On a tapered wing panel the upper and lower skins meet edge to edge at the leading edge, with nothing behind the seam. A piece is needed that joins them from inside along the panel.

- Skins are 0.46 thick. At the root the outside nose is a vertical line with corners at heights 34.5 and 19 and a radius of 10.5 at both; the seam is at height 27.
- From the corners the skins run aft at 35° up and 33° down.
- Chord tapers from 330 at the root (x 0) to 270 at x 1,100; the nose heights shrink with it, the radii don't. The trailing edge is straight, so the leading edge sweeps aft by 60.
- Ribs up to x 1,077.9 end against the piece. A wing-tip tongue fills the nose from x 1,084 outward.
- The seam must stay closed at 30 m/s in rain, and take knocks in handling.
- Volume: 60 a year.

A butt joint in 0.46 mm sheet has almost no glue area, so the strip gives each skin a lap instead. It follows the inside of the nose and runs 6 mm past each corner, which makes a lap of about 12 mm on either side of the seam.

I make it from the same thickness as the skins, 0.46 mm. It bridges the seam alone and is its weak part: 5052-H32 yields at about 195 MPa and the skins' 6061-T6 at about 275, so a knock bends the strip at some 70% of what the bare skin takes. A thicker strip would be stronger, but the air doesn't call for it. At 30 m/s its pressure is 0.55 kPa, and even three times that over the full root chord of 330 mm pulls on the seam with under 0.6 N per mm, or about 1.2 MPa in the strip. Knocks may call for more: no force is given for them, and nothing shows yet that the seam takes them. A glued length of nose has to be knocked as in handling. If the strip stays bent or the seam opens, the strip must be cut from the skins' 6061-T6, which rolls to the same 10.5 mm and takes some 40% more. 5052-H32 forms readily and resists damp at a seam that may weep. It is laser-cut as a slightly tapering strip and rolled to 10.5 mm at both bends. The radius stays the same from root to tip, so only the distance between the bends changes.

The flats are drawn 0.05 mm inside the skins for glue. The bends have the same outside radius as the skins, so the gap there grows to about 0.12 mm, which the glue has to fill. The strip ends at x 1,077.9, flush with the last rib, and leaves 6 mm before the tip's tongue.

CAD program (FreeCAD, mm):

```python
"""Port nose strip."""

import math
import FreeCAD as App
import Part
from FreeCAD import Vector

BOND = 0.05  # glue line
ROOT_CHORD, TIP_CHORD = 330, 270  # the trailing edge is straight
PANEL_SPAN = 1100
UPPER = [(0, 27), (0, 34.5, 10.5), (15, 45, 42), (52, 52.5, 240), (122, 54.5, 320), (196, 40.5, 300), (330, 1)]  # aerofoil: y, height, radius
LOWER = [(0, 27), (0, 19, 10.5), (16, 8.5, 45), (62, 0, 300), (330, 0)]
SKIN = 0.46
RIB_T = 1.9
NOSE_LAP = 6  # the nose strip runs on past the nose's corners, to lap each skin by 12
OUTER_RIBS = (2, 240, 520, 800, 1076)
Z = Vector(0, 0, 1)


def outline(corners, x):
    """A closed wire through corners (y, z) or (y, z, radius), in the plane at x."""
    points, runs = [Vector(x, c[0], c[1]) for c in corners], []
    for k, (corner, p) in enumerate(zip(corners, points)):
        if len(corner) < 3:
            runs.append([p])
            continue
        a, b = (points[k - 1] - p).normalize(), (points[(k + 1) % len(points)] - p).normalize()
        half, r = a.getAngle(b) / 2, corner[2]
        runs.append([p + a * (r / math.tan(half)), p + (a + b).normalize() * (r / math.sin(half) - r), p + b * (r / math.tan(half))])
    edges = []
    for run, following in zip(runs, runs[1:] + runs[:1]):
        if len(run) > 1:
            edges.append(Part.Arc(*run).toShape())
        edges.append(Part.LineSegment(run[-1], following[0]).toShape())
    return Part.Wire(edges)


def shifted(corners, by):
    """An open line of corners moved to its left; radii follow."""
    points, out = [Vector(c[0], c[1], 0) for c in corners], []
    ways = [(b - a).normalize() for a, b in zip(points, points[1:])]
    for corner, p, a, b in zip(corners, points, ways[:1] + ways, ways + ways[-1:]):
        q = p + Z.cross(a + b) * (by / (1 + a.dot(b)))
        out.append((q.x, q.y, *[r - by * math.copysign(1, a.cross(b).z) for r in corner[2:]]))
    return out


def strip(corners, thickness, x):
    """The section of bent sheet that lies to the left of a line of corners."""
    return outline(corners + shifted(corners, thickness)[::-1], x)


def taper(x):
    """The outer panel's chord at x, as a share of the root's."""
    return 1 - (1 - TIP_CHORD / ROOT_CHORD) * x / PANEL_SPAN


def tapered(corners, share):
    """An aerofoil line shrunk toward the trailing edge; the rolled radii stay."""
    edge = corners[-1][1]
    nose = [(ROOT_CHORD * (1 - share), corners[0][1] * share)]
    return nose + [(ROOT_CHORD + (y - ROOT_CHORD) * share, edge + (h - edge) * share, *r) for y, h, *r in corners[1:]]


def nose_line(share, lap=NOSE_LAP):
    """The outside of the strip that joins the two skins behind the leading edge, (y, height)."""
    halves = []
    for skin, inward in ((UPPER, -1), (LOWER, 1)):
        corner, following = (Vector(c[0], c[1], 0) for c in shifted(tapered(skin, share), inward * (SKIN + BOND))[1:3])
        end = corner + (following - corner).normalize() * lap
        halves.append([(end.x, end.y), (corner.x, corner.y, skin[1][2])])
    return halves[0] + halves[1][::-1]


OUTER_WEB_L = OUTER_RIBS[-1] + RIB_T

sections = [strip(nose_line(taper(x)), SKIN, x) for x in (0, OUTER_WEB_L)]

result = Part.makeLoft(sections, True, True)
Part.show(result)
```
